When a pod's door shuts, thirteen 300 mm wafers must be pushed back onto their rear stops and held there. This part on the door's inner side does it.

Sizes in mm from the door's centre (y up) and the frame's ledge (z outward, away from the wafers):
- Wafers: 0.775 thick, mid-planes from y -122.1 at a pitch of 20, each within 0.5. Their centres lie at z -146 and must move 1.2 back.
- Door: a channel 78 wide at its mouth (z 1.2) and 272 high, with its bottom at z 8. Four posts, 4 across, stand on the centre line at y -112.5, -32.5, 27.5 and 107.5.
- Only wafer edges may be touched, gently and without shedding particles.
- It stays loaded for as long as the pod is shut, at 15 to 40 °C, and is washed at up to 70 °C.
- Charge must drain: 1e5 to 1e9 ohms.
- No glue. Output is 20,000 a year.

Each wafer gets its own pair of spring fingers, so one that lies a little off does not unload its neighbours. The pair touches 39 either side of the middle and pushes the wafer straight back.

A finger is 1.6 thick and 7 wide, and bends 2.4 at 31 from its root. The strain is 1.5 × 1.6 × 2.4 / 31² = 0.6%, low enough for a plastic spring that stays bent. The force on a wafer is still to be tested.

Each finger ends in a V, 7 wide and 2 deep. It gathers in a wafer that is 0.5 off its height and touches only the edge. The V is crowned and leans, so that it lies along the wafer's curve once the finger is bent.

A flat spine, 16 wide, joins all 26 fingers and lies on the channel's bottom. Its four holes of 4.4 fit over the posts, which are heat-staked. Injection moulded dissipative PEEK wears little, keeps its spring and drains charge.

The part in FreeCAD (millimetres):

```python
"""Wafer retainer."""

from math import cos, radians, sin, sqrt

import FreeCAD as App
import Part
from FreeCAD import Vector

PLAY = 0.2
DATUM = -1.5  # plane of the load port pins' feet
WAFER_D, WAFER_T, PITCH, SLOTS = 300, 0.775, 20, 13  # every second place of a 25-wafer pod
LEVELS = [DATUM + 44 + PITCH * k for k in range(SLOTS)]
FACE_Y, DOOR_Z = -166, DATUM + 166.5
DOOR_T = 20
LEDGE_Y = FACE_Y + DOOR_T
STOP_ANGLE = 50
STOP_GAP = 0.8
SETBACK = STOP_GAP / cos(radians(STOP_ANGLE))  # how far the door pushes a wafer, onto the stops
CHANNEL_Z = 8
POSTS = [(0, LEVELS[k] + PITCH / 2 - DOOR_Z) for k in (0, 4, 7, 11)]
POST_D = 4
FINGER_T, FINGER_W, FINGER_X, FINGER_PRELOAD = 1.6, 7, (8, 39), 2.4  # retainer fingers: root and contact
VEE_L, VEE_DEPTH, VEE_R, VEE_LEAN = 7, 2, 20, 19  # a finger's V is crowned, and lies tangent to the wafer once it is bent
FINGER_Z = sqrt((WAFER_D / 2) ** 2 - FINGER_X[1] ** 2) + LEDGE_Y - SETBACK + WAFER_T * VEE_DEPTH / FINGER_W - FINGER_PRELOAD  # the V's root, free
FINGER_BACK = [(FINGER_X[0], CHANNEL_Z), (FINGER_X[1] + VEE_L / 2, FINGER_Z + 1)]


def prism(corners, width):
    """A polygon on the XZ plane, extruded evenly to both sides."""
    points = [Vector(x, -width / 2, z) for x, z in corners]
    return Part.Face(Part.makePolygon(points + points[:1])).extrude(Vector(0, width, 0))


t, half, ((root, top), (end, back)) = FINGER_T, FINGER_W / 2, FINGER_BACK
heights = [z + WAFER_T / 2 - DOOR_Z for z in LEVELS]

corners = [(0, -half), (VEE_R + VEE_DEPTH, -half), (VEE_R, 0), (VEE_R + VEE_DEPTH, half), (0, half)]
points = [Vector(x, y, 0) for x, y in corners]
spool = Part.Face(Part.makePolygon(points + points[:1])).revolve(Vector(0, 0, 0), Vector(0, 1, 0), 360)
spool.translate(Vector(FINGER_X[1] + VEE_R * sin(radians(VEE_LEAN)), 0, FINGER_Z + VEE_R * cos(radians(VEE_LEAN))))

knee = back + VEE_L * (top - back) / (end - root)
finger = prism([(end - VEE_L, knee), (end - VEE_L, back - 5), (end, back - 5), (end, back)], FINGER_W)
finger = finger.common(spool)
finger = finger.fuse(prism([(root, top), (root, top - t), (end, back - t), (end, back)], FINGER_W)).removeSplitter()

length = PITCH * (SLOTS - 1) + 12
retainer = Part.makeBox(2 * root, length, t, Vector(-root, heights[SLOTS // 2] - length / 2, top - t))
fingers = [
    finger.rotated(Vector(0, 0, 0), Vector(0, 0, 1), a).translated(Vector(0, y, 0))
    for y in heights
    for a in (0, 180)
]
retainer = retainer.multiFuse(fingers).removeSplitter()
for x, y in POSTS:
    retainer = retainer.cut(Part.makeCylinder(POST_D / 2 + PLAY, t + 2, Vector(x, y, CHANNEL_Z - t - 1)))

result = retainer
Part.show(result)
```
